This part joins a big sea reel to its rod; we need 600 a year. Take the face against the reel's frame as zero, heights downward. The frame offers a flat aluminium pad, 80 mm across the rod and 40 mm along it. It is 6 mm thick in the middle and 8 mm at 16 mm fore and aft, and may be drilled and tapped.

Below lies a rod seat, a 32 mm tube whose top is 5 mm down. Its two hoods take a foot 86 mm long overall, 18 mm wide at the ends and 24 mm at the root. Each hood's roof stands 1.5 mm off the tube at the foot's end and rises inward at 5 degrees. A rod clamp's two M8 studs pass through, 60 mm apart across the rod. The line pulls up to 294 N along the rod, 127 mm above the pad. Expect salt water and knocks.

The line's pull tips the foot with 294 × 0.127 = 37 N m, and the hoods must hold that at the two thin ends. I want steel there, and 316 for the salt. The tongues are arched over the tube and wedge-shaped, which would waste much bar at 600 a year, so the foot is investment cast and only its screw holes are drilled.

A 43 by 45 mm block, 8.5 mm deep, spreads the load on the pad. Ears 78 mm across carry 9 mm holes for the clamp studs. A 16 mm radius hollow runs the whole length and sits on the tube. Each tongue grows from about 1.5 mm at its end to about 3.3 mm at the block, following the hood, and its arch stiffens it.

Four M4 screws stand 30 mm apart across the rod and 32 mm along it, where the frame is thicker. Their heads sink 4.2 mm, clear of the seat, with 4.3 mm of metal under them.

The model, in CadQuery:

```python
"""Foot. Z up from the face that lies on the frame; Y along the rod."""

from math import cos, radians, sin, tan
import cadquery as cq

FOOT_SCREWS, CLAMP_HOLES = (30, 32), 60
FOOT_T, FOOT_BLOCK, FOOT_EAR, FOOT_L, FOOT_TIP_W, FOOT_ROOT_W = 8.5, (43, 45), (78, 18), 86, 18, 24
SEAT_R, SEAT_DROP, BLADE_SLOPE, FOOT_HEAD = 16, 5, 5, 4.3  # the hollow fits a rod seat of 32 mm
drilled = True

ears = cq.Workplane("XY").slot2D(*FOOT_EAR).extrude(-FOOT_T)
foot = (
    cq.Workplane("XY")
    .rect(*FOOT_BLOCK)
    .extrude(-FOOT_T)
    .edges("|Z")
    .fillet(4)
    .union(ears)
    .edges("|Z")
    .filter(lambda e: abs(e.Center().x) < FOOT_EAR[0] / 3 and abs(e.Center().y) < FOOT_EAR[1] * 0.6)
    .fillet(5)
    .faces("<Z")
    .edges()
    .fillet(1.5)
)

length = FOOT_L / 2 - FOOT_BLOCK[1] / 2 + 2
root_x = FOOT_ROOT_W / 2
tip_x = root_x - length * tan((FOOT_ROOT_W - FOOT_TIP_W) / 2 / length)
slope = radians(BLADE_SLOPE)
blade_axis = cq.Plane(
    origin=(0, FOOT_L / 2, -SEAT_DROP - SEAT_R),
    xDir=(0, -sin(slope), -cos(slope)),
    normal=(0, -cos(slope), sin(slope)),
)
blade = (
    cq.Workplane("XY")
    .polyline([
        (-root_x, FOOT_L / 2 - length),
        (root_x, FOOT_L / 2 - length),
        (tip_x, FOOT_L / 2),
        (-tip_x, FOOT_L / 2),
    ])
    .close()
    .extrude(-FOOT_T)
    .intersect(cq.Workplane(blade_axis).cylinder(FOOT_L, SEAT_R + 1.4))
)
foot = foot.union(blade).union(blade.rotate((0, 0, 0), (0, 0, 1), 180))

seat = cq.Workplane("XZ", origin=(0, 0, -SEAT_DROP - SEAT_R)).cylinder(2 * FOOT_L, SEAT_R)
foot = foot.cut(seat)

underside = cq.Workplane("YX").workplane(offset=FOOT_T)
foot = (
    foot.copyWorkplane(underside)
    .pushPoints([(0, -CLAMP_HOLES / 2), (0, CLAMP_HOLES / 2)])
    .hole(9, FOOT_T)
)
if drilled:
    foot = (
        foot.copyWorkplane(underside)
        .rarray(*FOOT_SCREWS[::-1], 2, 2)
        .cboreHole(4.5, 7.5, FOOT_T - FOOT_HEAD, FOOT_T)
    )

result = foot
```
